Four 5 mm motor leads lie side by side in a U round a drum that turns ±190° on a robot's forearm. I need the fixed shell round the drum's far half. A second half meets it on the upright plane through the axis.

Distances run back from the mounting plate; angles are from level, upwards.

- Drum: radius 43 mm at 46.5, growing 0.6° away from the plate, from 6 to 90.5. Its end rim has a 48 mm radius.
- The leads must roll freely but never cross.
- Plate threads: two M4, at 57 mm radius and ±22°.
- The leads are held 66 mm out, 6 above the axis and 21.5 from the plate, by a 32 × 12 mm clamp with an M4 screw and nut. From there they enter the gap between 39° and 61°.
- Room: 78 mm sideways, 56 up, 57 down. Within 5 mm of the plate, foam seals leave 74.9 sideways and 52.9 up; from 87.9 back, another leaves 52 down. A 2 mm sheet lies on the plate from 40 below the axis downwards.

Make it for 400 robots a year.

The leads need a gap wider than one lead and narrower than two. The inner wall has a 49.5 mm radius opposite the drum's 43, so the gap is 6.5 mm. It has the drum's own 0.6° of taper, which keeps the gap even and serves as mould draft.

Acetal is slippery and tough, and moulding gives the smooth curve that the leads roll on. The wall is 3.2 mm at the plate end and thins to about 1.4 mm, as inside and outside are both drafted. A 2 mm lip reaches in to 45 mm radius and keeps the leads off the plate.

Two ears, 4 mm thick, take the M4 screws. A window from 35° to 64° lets the leads in. Beside it two ribs carry the clamp's seat and form a channel for the nut. All this draws in a plain two-plate mould. Only the clamp's hole lies across the draw, so it is drilled afterwards.

The part in CadQuery (millimetres):

```python
"""Far lead guide. z runs along the drum's axis towards the mounting plate, whose face lies at z = 154; x points sideways and y up."""

import math
import cadquery as cq


def polar(radius, angle):
    return radius * math.cos(math.radians(angle)), radius * math.sin(math.radians(angle))


CLEAR = {3: 3.4, 4: 4.5, 5: 5.5, 6: 6.6, 8: 9, 10: 11, 12: 13.5}
RING_BACK = 164
BOX_SIDE = 80
SEAM = 0.2
J4_PLATE_THICK = 10
J4_PLATE_BACK = RING_BACK - J4_PLATE_THICK
LEAD_ROOM = (43, 49.5)
LEAD_LOOP_AT = (107.5, 177)
MOULD_WALL, MOULD_DRAFT = 2.5, 0.6
LEAD_GUIDE_XS, LEAD_GUIDE_ROOT, LEAD_GUIDE_LIP, LEAD_WINDOW = (64, 151.5), 3.2, (45, 2), ((35, 64), 116)
LEAD_EARS, LEAD_EAR = (57, (-22, 22)), (9, 4)  # radius, angles; wide, thick
LEAD_CLAMP = (32, 7.5)
LEAD_SEAT = 3
LEAD_NUT_WAY = 6.8
GUIDE_CLAMP = (0, 66, (6, 132.5))
BRANCH = 5
CLAMP_GRIP = 0.5


def coned(radius, level, since=LEAD_LOOP_AT[0], way=-1):
    """A point of a drafted wall that has that radius at the level since."""
    return radius + way * (level - since) * math.tan(math.radians(MOULD_DRAFT)), level


(start, end), (lip, lip_thick), (wide, thick), inner = LEAD_GUIDE_XS, LEAD_GUIDE_LIP, LEAD_EAR, LEAD_ROOM[1]
outer = coned(inner, end)[0] + LEAD_GUIDE_ROOT
parting = cq.Workplane("XY", origin=(0, 0, end))

# Half of the guide, parted at its lip
half = (
    cq.Workplane("XZ")
    .polyline([(SEAM, end), (BOX_SIDE, end), (BOX_SIDE, start), coned(SEAM, start, end)])
    .close()
    .extrude(BOX_SIDE, both=True)
)
guide = (
    cq.Workplane("YZ")
    .polyline([
        coned(inner, start),
        coned(outer, start, end, 1),
        (outer, end),
        (lip, end),
        (lip, end - lip_thick),
        coned(inner, end - lip_thick),
    ])
    .close()
    .revolve(360, (0, 0, 0), (0, 1, 0))
    .intersect(half)
)

# Ears
ear = (
    cq.Workplane("XY", origin=(inner, 0, J4_PLATE_BACK - thick))
    .box(LEAD_EARS[0] + wide / 2 - inner, wide, thick, centered=(False, True, False))
    .edges("|Z and >X")
    .fillet(4)
)
for angle in LEAD_EARS[1]:
    guide = guide.union(ear.rotate((0, 0, 0), (0, 0, 1), angle))

# Two ribs and the seat between them, which hang from the parting
_, distance, (v, level) = GUIDE_CLAMP
back, face, tip = inner + 0.5, distance - (BRANCH - CLAMP_GRIP) / 2, level - LEAD_CLAMP[0] / 2
grown = coned(0, level, end)[0]
for side in (-1, 1):
    rib = (
        parting.center((back + face - 1) / 2, v + side * (LEAD_NUT_WAY + MOULD_WALL) / 2)
        .rect(face - 1 - back, MOULD_WALL)
        .extrude(tip - end, taper=MOULD_DRAFT)
    )
    guide = guide.union(rib)
seat = (
    parting.center(face - LEAD_SEAT / 2, v)
    .rect(LEAD_SEAT + 2 * grown, LEAD_NUT_WAY + 2 * MOULD_WALL)
    .extrude(tip - end, taper=MOULD_DRAFT)
)
guide = guide.union(seat)

# The leads' window
(first, last), window_end = LEAD_WINDOW
near, far = LEAD_ROOM[0] - 2, inner + 3 * LEAD_GUIDE_ROOT
window = (
    parting.polyline([polar(near, first), polar(far, first), polar(far, last), polar(near, last)])
    .close()
    .extrude(window_end - end, taper=3)
)
guide = guide.cut(window)

# Screw holes in the ears
ear_holes = (
    cq.Workplane("XY", origin=(0, 0, J4_PLATE_BACK))
    .pushPoints([polar(LEAD_EARS[0], angle) for angle in LEAD_EARS[1]])
    .circle(CLEAR[4] / 2)
    .extrude(-thick)
)
guide = guide.cut(ear_holes)

# The face that a lead clamp lies on; it leans with the draft
lean = math.radians(MOULD_DRAFT)
lead_seat = cq.Plane(origin=(face, v, level), xDir=(0, 1, 0), normal=(math.cos(lean), 0, -math.sin(lean)))
seat_hole = cq.Workplane(lead_seat).workplane(offset=0.5).circle(CLEAR[4] / 2).extrude(-(LEAD_SEAT + 1))

result = guide.cut(seat_hole)
```
